At the outer end of a delta robot's arm, two ball studs point sideways and carry a pair of rods. Design the piece between arm tube and studs.
- Tube: carbon, 32 mm outside. Its end stands 6 mm beyond the studs' common axis.
- Studs: axis 30 mm below the tube's axis and square to it; ball centres 80 mm apart.
- Each stud seats on an 11 mm collar, 20 mm from its ball's centre. Inward of the collar come an 8 mm pilot, 3.5 long, and an M6 thread from 11 to 19 mm deep. Preload up to 8.7 kN.
- Each ball is pushed or pulled across its stud by up to 1,400 N.
- The rods end in 16 mm sleeves that swing close under the piece, 52° sideways, while the rods lean along the arm by up to 74° inward and 86° outward. They have their full width from 22 mm off the ball's centre.
- Wash water must not enter the tube.
- 600 a year.

The two studs must share one line, or the rods stop being parallel. I drill and tap a single M6 thread right through the block and ream an 8 mm seat, 8 deep, from each side. The seat is deeper than the pilot, so the stud stops on its collar. Ball spacing and collar position make the block 40 mm wide, and the stud ends stay 2 mm apart in the middle.

The preload and the bending from 1,400 N at 20 mm, 28 N m, ask for a strong thread, so the block is milled from 7075 and anodised. The tube is bonded in a blind bore whose 3 mm floor keeps water out, 25 mm deep over its upper half and 20 mm at the bottom, where the block slopes away to its foot. The wall round it is 3.9 mm, and nearly 11 mm remains between bore and stud thread. The foot is rounded to 9 mm about the stud axis and bevelled along both its edges, to give the sleeves room to swing.

The bevels are 3.5 mm high and 9 mm deep. They start 5.5 mm from the stud axis, at the rim of the 11 mm collars; a bevel 4 mm high would leave the lowest 0.5 mm of each collar without a face to seat on, just where a downward pull presses hardest. They follow the foot's edge all round and 10 mm on along the end face and the sloping underside. With flat bevels across the bottom alone, a sleeve would strike the foot's corner at 46° when its rod leans far along the arm. A sleeve swung 52° clears these by 0.8 mm at every lean.

CAD program (build123d, mm):

```python
"""Elbow block. X points up and Y outward along the arm; Y = 0 is the outer end face, 9 mm beyond the stud axis."""

from math import acos, atan2, cos, degrees, hypot, radians, sin
from build123d import *

ELBOW_DROP = 30
TUBE_D = 32
BOND_GAP = 0.15
ELBOW_L, ELBOW_W, ELBOW_EDGE, ELBOW_FLOOR = 28, 40, 9, 3
ELBOW_BEVEL = (3.5, 9)  # height and depth; it starts at the rim of the studs' collars, and leaves the sleeves room to swing
BEVEL_RUN = 10  # how far it goes on beyond the round of the foot
FOOT_END = -degrees(atan2(ELBOW_L - ELBOW_EDGE, ELBOW_DROP) + acos(ELBOW_EDGE / hypot(ELBOW_L - ELBOW_EDGE, ELBOW_DROP)))  # where the round turns into the underside, seen from the stud axis
STUD_D = 8
STUD_SEAT = 8


def polar(r, angle):
    return r * cos(radians(angle)), r * sin(radians(angle))


CENTRE = [(0, 0)]


def drilled(places, d, start, end, plane=Plane.XY):
    """Plain holes or threads along a plane's normal, to be taken from a piece."""
    low, high = sorted((start, end))
    return [Solid.make_cylinder(d / 2, high - low, Plane(plane.from_local_coords((x, y, low)), plane.x_dir, plane.z_dir)) for x, y in places]


def elbow_outlines():
    """The elbow block from its end and from its side; the origin is on the tube's axis in the end face."""
    bottom = -ELBOW_DROP - ELBOW_EDGE
    with BuildSketch(Plane.XZ) as end:
        Circle(ELBOW_W / 2)
        Rectangle(-bottom, ELBOW_W, align=(Align.MAX, Align.CENTER))
    x, y = polar(ELBOW_EDGE, FOOT_END)
    with BuildSketch() as side:
        with BuildLine():
            foot = ThreePointArc((-ELBOW_DROP, 0), (bottom, -ELBOW_EDGE), (x - ELBOW_DROP, y - ELBOW_EDGE))
            Polyline(foot @ 1, (0, -ELBOW_L), (ELBOW_W, -ELBOW_L), (ELBOW_W, 0), foot @ 0)
        make_face()
    return end.sketch, side.sketch


def foot_bevels():
    """What is cut from the foot's two edges: up the end face, round the stud axis and on along the underside."""
    high, deep = ELBOW_BEVEL
    centre, arc = (-ELBOW_DROP, -ELBOW_EDGE, 0), 270 + FOOT_END
    axis = Axis(centre, (0, 0, 1))
    with BuildSketch(Plane(centre, x_dir=(0, 1, 0), z_dir=(1, 0, 0))) as wedge:  # it stands out beyond the block on both sides
        Polygon((ELBOW_EDGE - 2 * high, ELBOW_W / 2 + deep), (ELBOW_EDGE + high, ELBOW_W / 2 - 2 * deep), (ELBOW_EDGE + high, ELBOW_W / 2 + deep), align=None)
    with BuildPart() as bevels:
        extrude(wedge.sketch, amount=BEVEL_RUN, dir=(1, 0, 0))
        revolve(wedge.sketch, axis=axis, revolution_arc=arc)
        extrude(wedge.sketch.rotate(axis, arc), amount=BEVEL_RUN, dir=(*polar(1, FOOT_END + 90), 0))
        mirror(about=Plane.XY)
    return bevels.part


def stud_seats(place, plane=Plane.XY):
    """One thread right through for a pair of studs, and a reamed seat for the pilot of each."""
    with BuildPart() as seats:
        add(drilled([place], 6, -ELBOW_W / 2, ELBOW_W / 2, plane))
        for side in (-1, 1):
            add(drilled([place], STUD_D, side * ELBOW_W / 2, side * (ELBOW_W / 2 - STUD_SEAT), plane))
    return seats.part


end, side = elbow_outlines()
with BuildPart() as block:
    extrude(end, amount=ELBOW_L)
    extrude(side, amount=ELBOW_W, both=True, mode=Mode.INTERSECT)
    add(foot_bevels(), mode=Mode.SUBTRACT)
    add(drilled(CENTRE, TUBE_D + BOND_GAP, ELBOW_FLOOR, ELBOW_L, Plane.XZ), mode=Mode.SUBTRACT)
    add(stud_seats((-ELBOW_DROP, -ELBOW_EDGE)), mode=Mode.SUBTRACT)

result = block.part
```
